- Keeps a strapped-on battery from sliding on a drone's flat top plate.
- Datum: the point midway between the four screws named below, on the plate's upper face, y aft.
- The plate is 48 mm wide from y −29 to 29 and 38 mm wide from y 52 to 93. It carries the pad from about y −60 to 82.
- Screw heads beside it, 5.7 mm across and 1.65 mm high, at (±31, ±38.5). A wide battery must not rest on them.
- Five pairs of slanted slots in the plate stay open. They rise 40° outwards and measure 9.5 mm along y. Their inner ends start at y −41, −18, 5, 31 and 51. They run from x 5.5 to 18.5 in the first three pairs, 5.5 to 14.5 in the fourth and 4 to 14.5 in the fifth.
- Other openings at the pad's ends stay open too. At the tail there is a sixth pair of such slots, from x 4 to 13.5, with inner ends that start at y 71. At the front there are windows on both sides: those from x 11 to 16.5 slant aft from y −53 to −46, and those from x 23 to 28 end at y −47.
- Battery and load press with up to 60 N, and pull fore and aft as the aircraft brakes.
- Sun, dust and damp grass; 1,000 a year.

Grip in sun and damp points to EPDM rubber. The pad is 2 mm thick, so its top stands 0.35 mm above the screw heads. That margin lasts under load: 60 N on roughly 3,000 mm² of rib is 0.02 MPa, which hardly squashes it.

The upper face has grooves laid in a V, 1.5 mm wide along y and 0.6 mm deep, every 5 mm. They give the rubber edges to hold with when the battery pulls fore and aft, and they take up dust and water. They follow the same 40° as the slots.

At 47 mm wide the pad stays half a millimetre inside the plate's edge on each side. It narrows to 37 mm towards the tail. All ten slots pass through it, and its pointed nose and notched tail keep clear of the windows and the sixth pair, so the plate's openings stay free.

I press it in a simple two-plate mould. The cavity forms grooves and slots, and the other plate leaves a flat face that is glued down.

The part in build123d (millimetres):

```python
"""Battery pad."""

import math
from build123d import *

SIDES = (-1, 1)
CHEVRON_ANGLE, CHEVRON_L, CHEVRON_R = 40, 9.5, 1.2
CHEVRONS = ((5.5, 18.5, -41), (5.5, 18.5, -18), (5.5, 18.5, 5), (5.5, 14.5, 31), (4, 14.5, 51), (4, 13.5, 71))  # inner x, outer x, y
PAD_T, PAD_GROOVE_W, PAD_GROOVE_DEPTH, PAD_GROOVE_PITCH = 2, 1.5, 0.6, 5  # stands above the screw heads beside it
PAD_OUTLINE = ((0, -57, 3), (14, -44, 5), (23.5, -44, 2), (23.5, 43, 4), (18.5, 51, 4), (18.5, 80, 1.5), (0, 64, 3))


def both_sides(half):
    """The corners of a symmetric outline from those on its +x side."""
    return [*half, *[(-x, y, r) for x, y, r in reversed(half) if x]]


def rounded(corners):
    """A face from corners (x, y, radius)."""
    with BuildSketch(mode=Mode.PRIVATE) as shape:
        with BuildLine():
            FilletPolyline(*[c[:2] for c in corners], radius=[c[2] for c in corners], close=True)
        make_face()
    face = shape.sketch.face()
    return face if face.normal_at().Z > 0 else -face


def chevron_slots(rows):
    rise = math.tan(math.radians(CHEVRON_ANGLE))
    return [rounded([(s * x, y + (x - x0) * rise + more, CHEVRON_R) for x, more in ((x0, 0), (x1, 0), (x1, CHEVRON_L), (x0, CHEVRON_L))])
            for x0, x1, y in rows for s in SIDES]


outline, slots = rounded(both_sides(PAD_OUTLINE)), chevron_slots(CHEVRONS[:-1])
reach = PAD_OUTLINE[2][0] + 2
rise = reach * math.tan(math.radians(CHEVRON_ANGLE))
first, last = PAD_OUTLINE[0][1] + PAD_GROOVE_PITCH, PAD_OUTLINE[-1][1] - PAD_GROOVE_PITCH
with BuildPart() as pad:
    with BuildSketch():
        add(outline)
        add(slots, mode=Mode.SUBTRACT)
    extrude(amount=PAD_T)
    with BuildSketch(Plane.XY.offset(PAD_T)):
        with Locations(*[(0, first + k * PAD_GROOVE_PITCH) for k in range(int((last - first) / PAD_GROOVE_PITCH) + 1)]):
            Polygon((0, 0), (reach, rise), (reach, rise + PAD_GROOVE_W), (0, PAD_GROOVE_W), (-reach, rise + PAD_GROOVE_W), (-reach, rise), align=None)
    extrude(amount=-PAD_GROOVE_DEPTH, mode=Mode.SUBTRACT)

result = pad.part
```
